Cover the electronics on the end of an exoskeleton's knee drive. There are 60 covers a year, and each must come off quickly for service.

Origin: the joint's axis, with z outward from the drum's inner face and y toward the plugs. The drum has a radius of 60 and ends at z 69. The circuit board is 65 wide, from y −13 to 72, with its outer face at z 81.6. Two M3 threaded posts under it, at x ±25, y −8, are free for your screws through the board. Two screw heads at x ±25, y 40 reach z 83.3.

A plug box, 72 wide and ending at y 98, meets the cover at z 60. It has a pilot hole for a 2.9 mm tapping screw at x 0, y 91.5. A thumb screw, 16 across, at x 0, y −29 must stay free for fingers.

Expect knocks from door frames and wiping with a damp cloth.

This is a hood with a saddle cut for the drum and screw posts inside. Printed in PA12 it needs no tool, which suits 60 a year.

It is 72 mm wide, like the plug box, and runs from y −20 to 98. The near end stops 1 mm short of the thumb screw's head. The top is at z 87 with a 2.5 mm wall, so the inside clears the board's screw heads by 1.2 mm. The ends are rounded by 11 and 20 mm and the sides by 5, so the cover glances off a door frame.

Three screws hold it. Two short posts press on the board, and their M3 screws clamp cover and board together. The third screw sits at the bottom of a deep well, with 3 mm of plastic under its head. The saddle is cut 0.3 mm clear of the drum. A shallow groove crosses the top at y 58.

CAD program (OpenSCAD, mm):

```openscad
// Knee cap.

$fn = 96;

DRUM_R = 60;
DRUM_L = 69;
CAP_POSTS = [[-25, -8], [25, -8]];
BOARD_Z = 80;
BOARD_T = 1.6;
CAP_W = 72;
CAP_Y = [-20, 98];
CAP_SEAM = 60;
CAP_TOP = 87;
CAP_ROUND = 20;
CAP_NOSE = 11;
CAP_EDGE = 5;
COVER_WALL = 2.5;
COVER_GAP = 0.3;
CAP_SEAT = 84;
BOX_SCREW = [0, 91.5];
BOX_SEAT = 63;
CAP_LINE = [58, 1.4, 0.8];
eps = 0.01;

function arc(centre, r, from, to, steps = 24) =
    [for (i = [0 : steps])
        let (a = from + (to - from) * i / steps)
        centre + r * [cos(a), sin(a)]];

// The cap seen from the side, drawn in by inset.
module side(inset, low) {
    polygon(concat(
        [[CAP_Y[0] + inset, low]],
        arc([CAP_Y[0] + CAP_NOSE, CAP_TOP - CAP_NOSE], CAP_NOSE - inset, 180, 90),
        arc([CAP_Y[1] - CAP_ROUND, CAP_TOP - CAP_ROUND], CAP_ROUND - inset, 90, 0),
        [[CAP_Y[1] - inset, low]]
    ));
}

// The cap's outer body, or the room inside it.
module hood(wall, low = CAP_SEAM) {
    r = CAP_EDGE - wall;
    steps = 20;
    hull()
        for (i = [0 : steps]) {
            a = 90 * i / steps;
            rotate([90, 0, 90])
                linear_extrude(CAP_W - 2 * CAP_EDGE + 2 * r * sin(a), center = true)
                    side(CAP_EDGE - r * cos(a), low);
        }
}

// A screw's hole below its seat and the way in for its head above.
module screw_hole(point, seat) {
    translate([point[0], point[1], seat - 5])
        cylinder(d = 3.4, h = 5 + eps);
    translate([point[0], point[1], seat])
        cylinder(d = 6.4, h = CAP_TOP - seat + eps);
}

module posts() {
    for (p = CAP_POSTS)
        translate([p[0], p[1], BOARD_Z + BOARD_T])
            cylinder(r = 4.5, h = CAP_TOP - BOARD_Z - BOARD_T - 1);
    translate([BOX_SCREW[0], BOX_SCREW[1], CAP_SEAM - 2 * eps])
        cylinder(r = 5, h = CAP_TOP - CAP_SEAM + 2 * eps);
}

difference() {
    union() {
        // a groove over the top and down both sides, 0.8 deep
        difference() {
            hood(0);
            translate([0, CAP_LINE[0], DRUM_L])
                cube([CAP_W + 2 * eps, CAP_LINE[1], 2 * (CAP_TOP - DRUM_L) + 2 * eps], center = true);
        }
        hood(CAP_LINE[2]);
    }

    // the room inside, around the screw posts
    difference() {
        hood(COVER_WALL, CAP_SEAM - eps);
        posts();
    }

    cylinder(r = DRUM_R + COVER_GAP, h = DRUM_L + COVER_GAP, $fn = 288);

    for (p = CAP_POSTS)
        screw_hole(p, CAP_SEAT);
    screw_hole(BOX_SCREW, BOX_SEAT);
}
```
